A toy puppy's body has two sections that swing against each other about an upright axis. This piece is the underside of the front section. Datum: the floor point below that axis; x forward, y left, z up, in mm.

- Upper shell: joins at z 52.5. Its 4.1 mm screw bosses end at z 50, at (16.8, ±17.4) and (7.5, ±17.2), for 2 x 8 screws from below. From x 5 to 19.8 its wall is cut back inside to 0.95 mm, 1.2 mm high, to take a lip.
- Gearbox: underside at z 38.8, with 2 mm dowels 2.2 long at (9, 0) and (24.5, 5). Its screw ears rest at z 46.7, at (28.2, 12.7) and (10.5, -9.8).
- Forelegs: stubs at x 25.7, 9 wide, z 45.3 to 56.9, between a shoulder at y 22.3 and an inner flange at y 17.45. Each brings 3.6 N m.
- Rear section: a hollow ball of about 19 radius, centred at z 52.5, swinging 16° each way inside this shell. It is open in front: when straight, its edge runs from x -2.8 at z 52.5 to x -2.1 at z 40, then from x 1.2 at z 39 to x 1.5 at z 33.9, the ball's underside.
- A separate breast panel fills the front.
- Indoor use; 100,000 a year.

The legs bring the largest load and the gearbox needs the truest seat, so both are built into one ABS moulding that opens straight down.

- **Leg seats:** the wall thickens to 4.65 mm between flange and shoulder. Each opening is open at the top, so the leg drops in and no slide is needed. Its flanks lean 3° because the mould halves shut off there.
- **Gearbox:** two 1.2 mm ribs run from wall to wall under it. Two bosses take its dowels and place the swing axis. The screw bosses are tied to the walls by 1.6 mm ribs.
- **Joint screws:** 6.5 mm tubes with 4.3 mm wells sink the heads. A 1.6 mm floor leaves 6.4 mm of an 8 mm screw in the boss above.
- **Rear edge:** the 2 mm wall thins to 1.1 mm where it laps over the ball, which keeps the step small.
- **Front:** a funnel-shaped window takes the panel.

The model, in FreeCAD:

```python
"""Lower chest shell.

Here x runs backward and y to the right, both opposite to the brief's; the datum point and z are the same.
"""

import math
import FreeCAD as App
import Part
from FreeCAD import Vector


class Bead:
    """An egg-like body. Called with a point (along, across, deep), it tells about how far outside that lies."""

    def __init__(self, length, width, depth, full=(2, 2, 2, 2, 2), taper=(0, 0, 0)):
        self.length = length  # from its widest place to each end
        self.width = width  # half the width
        self.depth = depth  # to each side of its parting
        self.full = full  # toward each of those five: 2 is an ellipse, 3 is nearly square
        self.taper = taper  # how the width and the two depths grow along it

    def __call__(self, along, across, deep):
        run = min(max(2 * along / sum(self.length), -1.5), 1.5)
        u = abs(along / self.length[along > 0]) ** self.full[along > 0]
        v = abs(across / self.width / math.exp(self.taper[0] * run)) ** self.full[2]
        w = abs(deep / self.depth[deep > 0] / math.exp(self.taper[1 + (deep > 0)] * run)) ** self.full[3 + (deep > 0)]
        return ((u + v + w) ** 0.4 - 1) * (sum(self.length) + 2 * self.width + sum(self.depth)) / 6


WALL = 2
THIN_WALL = 1.6
RIB = 1.2
DRAFT, SHUT_OFF = 0.6, 3  # the second where the halves of a mould shut on each other
FAR = 150  # beyond every piece
LIP, LIP_HIGH, LIP_PLAY = 1, 1, 0.1  # stepped joint of two shells
PLAY = 0.1  # on the diameter, between a dowel and its hole
LEAD_IN = 0.3
DOWEL = 2
PILOT, SCREW_HOLE, BOSS = 1.7, 2.3, 4.1  # for 2 mm tapping screws; the pilot hole at its mouth
WELL, TOWER, TOWER_FLOOR = 4.3, 6.5, 1.6  # a sunk screw's recess, and the tube round it
NECK_FOOT, NECK_LEAN = (-25, 0, 73.7), 12
PARTING = 52.5
FOOT = PARTING - 25  # where ribs, bosses and wells start, below the shell
CHEST_X, CHEST = -17.5, Bead((25.8, 42), 22, (19.8, 21.2), (2.85, 2.6, 2.7, 2.4, 2.6), (0, 0.15, -0.13))
CHEST_CENTRE, CHEST_SIZE = (CHEST_X, 0, PARTING), (30, 22, 22)  # the second is rough
AROUND, WITHIN = 72, 0.08  # points in a ring of the skin, and how closely the skin follows them
MOUND_DROP, MOUND = 5, Bead((14, 9.5), 18, (17.3, 18))  # the hump under the neck, on the upper shell
CHEST_EDGE_X, CHEST_EDGE_BOW = 5, (0.0145, 0.021)  # its rear edge at the parting, and how it bows forward below and above
CHEST_EDGE_WALL = 1.1
PANEL_X = -45
PANEL_OUTLINE = ((13, 58.4), (20, 56.4), (22.8, 52), (22.5, 45), (21, 36.5), (16, 33), (8, 32.8), (0, 33))  # y, z of its edge, carried out from the waist to PANEL_X
CHEST_SCREWS = ((-16.8, 17.4), (-7.5, 17.2))
TOWER_TOP = 50
STUB, SEAT, FLANGE = -25.7, 22.25, 17.6  # the x of the foreleg's stub; the y of its seat and of its flange
STUB_W, STUB_UP, STUB_DOWN, STUB_CORNER, STUB_FLARE = 9, 4.4, 7.2, 2.2, 0.4  # the leg's stub: eight-sided, from the parting; 24 MPa in it with the leg's 3.6 N m
STUB_PAD = (1.2, 1.7)
STUB_PLAY = 0.05
STUB_CHEEK = 2  # of its seat, where it joins the towers
MOTOR_X = -29.5
CASE_BOTTOM = 38.8
CASE_TOP = 46.7
MOUNT_SCREWS = ((-28.2, -12.7), (-10.5, 9.8))
CASE_DOWELS = ((-9, 0), (-24.5, -5))
MOUNT_TIES = ((MOUNT_SCREWS[0], -20, 11, 43.5), (MOUNT_SCREWS[0], -100, 6, 43.5), (MOUNT_SCREWS[1], 68, 6, 46.2))  # ribs from their bosses to the walls: turn, length, top


def sin(degrees):
    return math.sin(math.radians(degrees))


def cos(degrees):
    return math.cos(math.radians(degrees))


def tan(degrees):
    return math.tan(math.radians(degrees))


def flanks(x, y):
    return [(x, y), (x, -y)]


def ease(t):
    t = min(max(t, 0), 1)
    return t * t * (3 - 2 * t)


def blend(a, b, radius):
    """Two bodies as one, with a fillet between them."""
    return min(a, b) - max(radius - abs(a - b), 0) ** 2 / (4 * radius)


def chest_edge(z):
    """The x of the chest's rear edge at this height."""
    return CHEST_EDGE_X - CHEST_EDGE_BOW[z > PARTING] * (z - PARTING) ** 2


def round_neck(x, z):
    """How far behind the neck's axis, and how far up it."""
    x, z = x - NECK_FOOT[0], z - NECK_FOOT[2]
    return x * cos(NECK_LEAN) + z * sin(NECK_LEAN), z * cos(NECK_LEAN) - x * sin(NECK_LEAN)


def chest_reach(x, y, z):
    back, up = round_neck(x, z)
    return blend(CHEST(x - CHEST_X, y, z - PARTING), MOUND(up + MOUND_DROP, y, back), 3)


def chest_wall(x, y, z):
    """It thins toward the edge that laps over the waist."""
    return WALL - (WALL - CHEST_EDGE_WALL) * ease((x - chest_edge(z)) / 6 + 1.6)


def spot(way):
    """Where a ray from the centre leaves the body, and the normal there."""
    def on_ray(t):
        return [c + t * v for c, v in zip(CHEST_CENTRE, way)]
    near, far = 0.2, 1.8
    for _ in range(6):
        middle = (near + far) / 2
        near, far = (middle, far) if chest_reach(*on_ray(middle)) < 0 else (near, middle)
    inner, outer = chest_reach(*on_ray(near)), chest_reach(*on_ray(far))
    x, y, z = on_ray(near + (far - near) * inner / (inner - outer))
    steps = ((0.3, 0, 0), (0, 0.3, 0), (0, 0, 0.3))
    return (x, y, z), [chest_reach(x + i, y + j, z + k) - chest_reach(x - i, y - j, z - k) for i, j, k in steps]


def under(way, inset):
    """That place, moved in by a wall: a size, or a function of the place."""
    place, normal = spot(way)
    depth = (inset(*place) if callable(inset) else inset) / math.hypot(*normal)
    return Vector(*(p - n * depth for p, n in zip(place, normal)))


def ring(rise, inset):
    a, b, c = CHEST_SIZE
    turns = [360 * k / AROUND for k in range(AROUND)]
    return [under((a * cos(rise) * cos(turn), b * cos(rise) * sin(turn), c * sin(rise)), inset) for turn in turns]


def skin(inset=0):
    """One smooth skin over rings of points; the first and the last ring are its poles."""
    count = 3 * AROUND // 4
    rings = [ring(-90 + 180 * k / count, inset) for k in range(count + 1)]
    rings = [rings[0][:1] * AROUND, *rings[1:-1], rings[-1][:1] * AROUND]
    surface = Part.BSplineSurface()
    surface.approximate(Points=[points + points[:1] for points in rings], DegMin=3, DegMax=3, Continuity=2,
                        Tolerance=WITHIN * (2 if inset else 1), ParamType="ChordLength")
    return Part.makeSolid(Part.Shell([surface.toShape()]))


def spline(points, **options):
    curve = Part.BSplineCurve()
    curve.interpolate(points, **options)
    return curve.toShape()


def rim(inset, start, end):
    """The body's outline at its parting, moved in and drawn up from one height to another."""
    points = [Vector(p.x, p.y, start) for p in ring(0, inset)[::2]]
    edge = spline(points, PeriodicFlag=True, Parameters=[float(k) for k in range(len(points) + 1)])
    return Part.Face(Part.Wire([edge])).extrude(Vector(0, 0, end - start))


def place(shape, x, y, turn=0):
    return shape.transformed(App.Placement(Vector(x, y, 0), App.Rotation(Vector(0, 0, 1), turn)).toMatrix())


def peg(d, tip, root, draft=DRAFT):
    """A boss, pin or hole along z: d across at its tip, and wider by its draft toward its root."""
    high, base = abs(root - tip), Vector(0, 0, min(tip, root))
    if not draft:
        return Part.makeCylinder(d / 2, high, base)
    narrow, broad = d / 2, d / 2 + high * tan(draft)
    if tip < root:
        return Part.makeCone(narrow, broad, high, base)
    return Part.makeCone(broad, narrow, high, base)


def rib(long, wide, tip, root):
    """A rib or pocket along z: of this size at its tip, and wider by its draft toward its root."""
    grow = 2 * abs(root - tip) * tan(DRAFT)
    ends = []
    for more, z in ((0, tip), (grow, root)):
        x, y = (long + more) / 2, (wide + more) / 2
        ends.append(Part.makePolygon([Vector(-x, -y, z), Vector(x, -y, z), Vector(x, y, z), Vector(-x, y, z), Vector(-x, -y, z)]))
    return Part.makeLoft(ends, True, True)


def pilot(mouth, end):
    """The hole for a tapping screw; it narrows by its draft."""
    return peg(PILOT - 2 * abs(end - mouth) * tan(DRAFT), end, mouth)


def lead_in(d, mouth, way, size=LEAD_IN):
    """Chamfers the mouth of a hole that runs up (1) or down (-1)."""
    return peg(d, mouth + way * size, mouth, 45)


def behind_chest():
    """All behind the rear edge, drawn from the middle to each side."""
    edge = [Vector(chest_edge(PARTING + up), 0, PARTING + up) for up in range(-24, 25, 6)]
    back = Part.makePolygon([edge[-1], Vector(40, 0, edge[-1].z), Vector(40, 0, edge[0].z), edge[0]])
    face = Part.Face(Part.Wire([spline(edge), *back.Edges]))
    return face.extrude(Vector(0, -30, 0)).fuse(face.extrude(Vector(0, 30, 0)))


def panel_window():
    """A funnel from inside the chest out through the panel's edge."""
    line = [*PANEL_OUTLINE, *((-y, z) for y, z in PANEL_OUTLINE[-2::-1])]
    ends = []
    for share in (0.62, 1.05):
        points = [Vector(PANEL_X * share, y * share, PARTING + (z - PARTING) * share) for y, z in line]
        ends.append(Part.Wire([spline(points), Part.LineSegment(points[-1], points[0]).toShape()]))
    return Part.makeLoft(ends, True, True)


def stub_outline(y, sides, ends):
    """The section of a leg's stub, grown at its sides and at its ends; its flanks lean, for the shells' moulds shut off there."""
    w, up, down, corner = STUB_W / 2 + sides, STUB_UP + ends, STUB_DOWN + ends, STUB_CORNER + 0.6 * sides
    half = [(w - corner, -down), (w - (down - corner) * tan(SHUT_OFF), corner - down), (w, 0), (w - (up - corner) * tan(SHUT_OFF), up - corner), (w - corner, up)]
    points = [Vector(STUB + x, y, PARTING + z) for x, z in [*half, *((-x, z) for x, z in half[::-1])]]
    return Part.makePolygon([*points, points[0]])


def stub_pads():
    """The seats of a pair of legs on the lower shell; their faces have the draft."""
    reach = 2 * STUB_DOWN
    wedge = place(rib(2 * STUB_W, 2 * (SEAT - reach * tan(DRAFT)), PARTING - reach, PARTING + reach), STUB, 0)
    pads = []
    for side in (-1, 1):
        pad = Part.Face(stub_outline(side * FLANGE, *STUB_PAD)).extrude(Vector(0, side * 10, 0))
        corners = [e for e in pad.Edges if e.BoundBox.YLength > 9 and abs(e.CenterOfMass.z - PARTING) > 1]
        pads.append(wedge.common(pad.makeFillet(3, corners)))
    return pads


def stub_holes():
    mouth = STUB_FLARE + 2 * STUB_PLAY
    sections = ((STUB_PLAY, FLANGE - 1), (STUB_PLAY, SEAT - STUB_FLARE - STUB_PLAY), (mouth, SEAT), (mouth, FAR / 3))
    return [Part.makeLoft([stub_outline(side * y, more, more) for more, y in sections], True, True) for side in (-1, 1)]


def torso_room():
    """The hollow of the shell and all beyond its parting, with the lip, the seats of two legs and the panel's window."""
    # no lip at the panel and along the thin edge
    start, end = STUB + STUB_W / 2 + STUB_PAD[0] + 0.2 + LIP_PLAY, -5 - LIP_PLAY
    lip = rim(LIP + LIP_PLAY / 2, PARTING, PARTING + LIP_HIGH)
    lip = lip.common(Part.makeBox(end - start, 60, 3 * LIP_HIGH, Vector(start, -30, PARTING - LIP_HIGH)))
    above = Part.makeBox(2 * FAR, 2 * FAR, FAR, Vector(-FAR, -FAR, PARTING)).cut(lip)
    # the flange of a leg bears on this
    cheeks = [place(rib(STUB_W + 2 * STUB_CHEEK, 8, PARTING, PARTING - 20), x, y) for x, y in flanks(STUB, FLANGE + 4)]
    return skin(chest_wall).cut(cheeks).fuse([above, *stub_holes(), panel_window()]).removeSplitter()


def towers():
    """Tubes of a lower shell round its sunk screws, each joined to the wall."""
    tube = peg(TOWER, TOWER_TOP, FOOT).fuse(place(rib(6, TOWER - 1, TOWER_TOP, FOOT), 3, 0)).removeSplitter()
    return [place(tube, x, side * y, side * 90) for x, y in CHEST_SCREWS for side in (1, -1)]


def wells():
    seat = TOWER_TOP - TOWER_FLOOR
    holes = []
    for screw in CHEST_SCREWS:
        for x, y in flanks(*screw):
            holes.append(place(peg(WELL, seat, FOOT), x, y))
            holes.append(place(peg(SCREW_HOLE, TOWER_TOP + 1, seat, 0), x, y))
    return holes


def mounts():
    """Of the gearbox."""
    # from wall to wall
    solids = [place(rib(RIB, 30, CASE_BOTTOM, FOOT), x, 0) for x in (MOTOR_X + 1, CASE_DOWELS[0][0])]
    holes = []
    for (x, y), turn, long, top in MOUNT_TIES:
        solids.append(place(place(rib(long, THIN_WALL, top, FOOT), long / 2, 0), x, y, turn))
    for x, y in MOUNT_SCREWS:
        solids.append(place(peg(BOSS, CASE_TOP, FOOT), x, y))
        holes.append(place(pilot(CASE_TOP, CASE_TOP - 7.5), x, y))
    for x, y in CASE_DOWELS:
        solids.append(place(peg(BOSS + 0.4, CASE_BOTTOM, FOOT), x, y, 90))
        holes.append(place(peg(DOWEL + PLAY, FOOT, CASE_BOTTOM, 0), x, y))
        holes.append(place(lead_in(DOWEL + PLAY, CASE_BOTTOM, -1), x, y))
    return solids[0].fuse(solids[1:]).removeSplitter().cut(holes)


outside = skin().fuse(stub_pads()).cut(behind_chest()).cut(wells())
inside = torso_room().cut([*towers(), *mounts().Solids])

result = outside.cut(inside)
Part.show(result)
```
